A pneumatic slide runs on two rods, and this housing guides the right one in two flanged bushes, 18 mm outside and 17 mm long with 24 × 1 mm flanges, loaded up to 190 N each; 1,200 are needed a year, plus as many mirrored ones. Measured from the rod axis at the front face, outboard and up positive, a head plate bolts on with M6 screws at (-13, 15.5), (7, 15.5) and (7, -18) and 4 mm dowels at (-3, 17) and (-3, -24), an M12 absorber reaches in 28 mm at (-13, -18) and is turned by a key from behind, where a second M12 × 1 absorber thread is wanted. The machine bed lies 31 mm below, with M6 screws from above at 18 mm outboard, 9 and 78 mm back, and a 6 mm pin at 7.5 mm outboard, 43.5 mm back; the top must take M8 screws and a 6 mm pin at the same places; a cylinder's side lies 27.5 mm inboard, and M5 holes for switch brackets are needed on the upper inboard edge.

With a mirrored partner in equal number, 2,400 pieces a year can share one section, turned end for end. That pays for an extrusion die in 6063-T6. The blanks are sawn off and milled to 87 mm.

The section is 49 mm wide and 55 mm high. Its inner side stays 3.5 mm from the cylinder, and a 9 mm bevel carries the bracket holes. One 18 mm bore runs right through, so both bushes share an axis. Recesses 1.3 mm deep put the flanges 0.3 mm below the end faces.

The absorber gets a 13 mm hole, 73 mm deep, that ends in 14 mm of M12 × 1 thread. The key passes through this thread. The wall between that hole and the guide bore is √(13² + 18²) - 9 - 6.5 = 6.7 mm.

The underside is finished last, from the bore, to 31 mm within 0.02 mm. The bores are masked when the piece is anodised.

The model, in build123d:

```python
"""Right housing."""

from math import radians, tan
from build123d import *

AXIS_HEIGHT = 31
ROD_X = 40
SIDES = (-1, 1)
M5 = (5, 0.8, 4.2)
M6 = (6, 1, 5)
M8 = (8, 1.25, 6.8)
M12_FINE = (12, 1, 11)
DRILL_POINT = 140
RUN_OUT = 3  # pitches that a blind hole is drilled past its thread
LEAD_IN = 0.4
M6_CBORE = 11
M6_CBORE_DEPTH = 6.5
SCREW_INNER_X, SCREW_OUTER_X = 27, 47
UPPER_ROW, LOWER_ROW = 15.5, -18
HOUSING_SCREWS = [(SCREW_INNER_X, UPPER_ROW), (SCREW_OUTER_X, UPPER_ROW), (SCREW_OUTER_X, LOWER_ROW)]
ABSORBER_AT = (SCREW_INNER_X, LOWER_ROW)
DOWEL_X = (SCREW_INNER_X + SCREW_OUTER_X) / 2
DOWELS = [(DOWEL_X, 17), (DOWEL_X, -24)]
DOWEL_D = 4
DOWEL_SUNK = 7
REAM_STOCK, REAM_RUN_OUT = 0.2, 1  # a reamed hole is drilled this much smaller and deeper
HOUSING_L = 87
HOUSING_INNER_X, HOUSING_OUTER_X = 16, 65
HOUSING_TOP = 24
BEVEL, BEVEL_BLEND = 9, 5
FLUTE_W, FLUTE_DEPTH = 16, 1.5
MOUNT_X, MOUNT_PITCH = 58, 69
MOUNT_STATIONS = [(HOUSING_L + s * MOUNT_PITCH) / 2 for s in SIDES]
LOCATOR_X, LOCATOR_D = 47.5, 6
BRACKET_X, BRACKET_STATIONS = 21, (24, 44)
BRACKET_SPOT_D, BRACKET_SPOT_DEPTH = 6, 8
MOUNT_THREAD, LOCATOR_DEPTH, BRACKET_THREAD, HOUSING_SCREW_THREAD = 14, 8, 8, 15  # depths
ABSORBER_ROOM_D, ABSORBER_THREAD = 13, 14
BUSH_OD = 18
FLANGE_RECESS_D, FLANGE_RECESS_DEPTH = 24.5, 1.3
BUSH_LEAD = 1  # chamfer that clears the bend under the flange
DOWNWARD = (Align.CENTER, Align.CENTER, Align.MAX)


def point_length(d):
    return d / 2 / tan(radians(DRILL_POINT / 2))


def drilled_depth(thread, depth):
    return depth + RUN_OUT * thread[1]


def lead_in(d, size=LEAD_IN):
    """Chamfers the mouth of a hole at each current location."""
    Cone(d / 2, d / 2 + size, size, align=DOWNWARD, mode=Mode.SUBTRACT)


def bored(d, depth):
    Cylinder(d / 2, depth, align=DOWNWARD, mode=Mode.SUBTRACT)


def drilled(d, depth):
    bored(d, depth)
    with Locations((0, 0, -depth)):
        Cone(0, d / 2, point_length(d), align=DOWNWARD, mode=Mode.SUBTRACT)


def tapped(thread, depth):
    drilled(thread[2], drilled_depth(thread, depth))
    bored(thread[0], depth)


def reamed(d, depth):
    drilled(d - REAM_STOCK, depth + REAM_RUN_OUT)
    bored(d, depth)
    lead_in(d)


def housing_section(stock=0):
    """The extruded section of the right housing about its guide bore; stock is left on top and underside."""
    inner, outer = HOUSING_INNER_X - ROD_X, HOUSING_OUTER_X - ROD_X
    top, bottom = HOUSING_TOP + stock, -AXIS_HEIGHT - stock
    floor = FLUTE_W / 2 - FLUTE_DEPTH
    with BuildSketch() as section:
        Polygon((inner, bottom), (outer, bottom), (outer, -FLUTE_W / 2), (outer - FLUTE_DEPTH, -floor), (outer - FLUTE_DEPTH, floor),
                (outer, FLUTE_W / 2), (outer, top), (inner + BEVEL + stock, top), (inner, HOUSING_TOP - BEVEL), align=None)
        fillet(section.vertices().group_by(Axis.X)[0].sort_by(Axis.Y)[-1], BEVEL_BLEND)
    return section.sketch


def under_locator(hand):
    """The mouth of the locating hole in the mounting face; hand is 1 for the right housing and -1 for the left."""
    return Plane((hand * (LOCATOR_X - ROD_X), -AXIS_HEIGHT, -HOUSING_L / 2), x_dir=(1, 0, 0), z_dir=(0, -1, 0))


with BuildPart() as housing:
    extrude(housing_section(), HOUSING_L, dir=(0, 0, -1))
    front = Plane.XY
    back = Plane((0, 0, -HOUSING_L), x_dir=(1, 0, 0), z_dir=(0, 0, -1))
    top = Plane((-ROD_X, HOUSING_TOP, 0), x_dir=(1, 0, 0), z_dir=(0, 1, 0))
    # Guide bore, with a recess for each bush's flange
    bored(BUSH_OD, HOUSING_L)
    with Locations(front, back):
        bored(FLANGE_RECESS_D, FLANGE_RECESS_DEPTH)
        with Locations((0, 0, -FLANGE_RECESS_DEPTH)):
            lead_in(BUSH_OD, BUSH_LEAD)
    # Joint with the head plate, and room for an absorber from either end
    with Locations((-ROD_X, 0)):
        with Locations(*HOUSING_SCREWS):
            tapped(M6, HOUSING_SCREW_THREAD)
            lead_in(M6[0])
        with Locations(*DOWELS):
            reamed(DOWEL_D, DOWEL_SUNK)
        with Locations(ABSORBER_AT):
            drilled(ABSORBER_ROOM_D, HOUSING_L - ABSORBER_THREAD)
            lead_in(ABSORBER_ROOM_D)
    with Locations(back), Locations((ABSORBER_AT[0] - ROD_X, -ABSORBER_AT[1])):
        bored(M12_FINE[0], ABSORBER_THREAD)
        lead_in(M12_FINE[0])
    # Mounting holes, locating hole, and bracket holes in the bevel
    with Locations(top):
        with Locations(*[(MOUNT_X, y) for y in MOUNT_STATIONS]):
            CounterBoreHole(M8[2] / 2, M6_CBORE / 2, M6_CBORE_DEPTH)
            bored(M8[0], M6_CBORE_DEPTH + MOUNT_THREAD)
            lead_in(M6_CBORE)
        with Locations((LOCATOR_X, HOUSING_L / 2)):
            reamed(LOCATOR_D, LOCATOR_DEPTH)
        with Locations(*[(BRACKET_X, y) for y in BRACKET_STATIONS]):
            bored(BRACKET_SPOT_D, BRACKET_SPOT_DEPTH)
            tapped(M5, BRACKET_SPOT_DEPTH + BRACKET_THREAD)
    with Locations(under_locator(1)):
        reamed(LOCATOR_D, LOCATOR_DEPTH)

result = housing.part
```
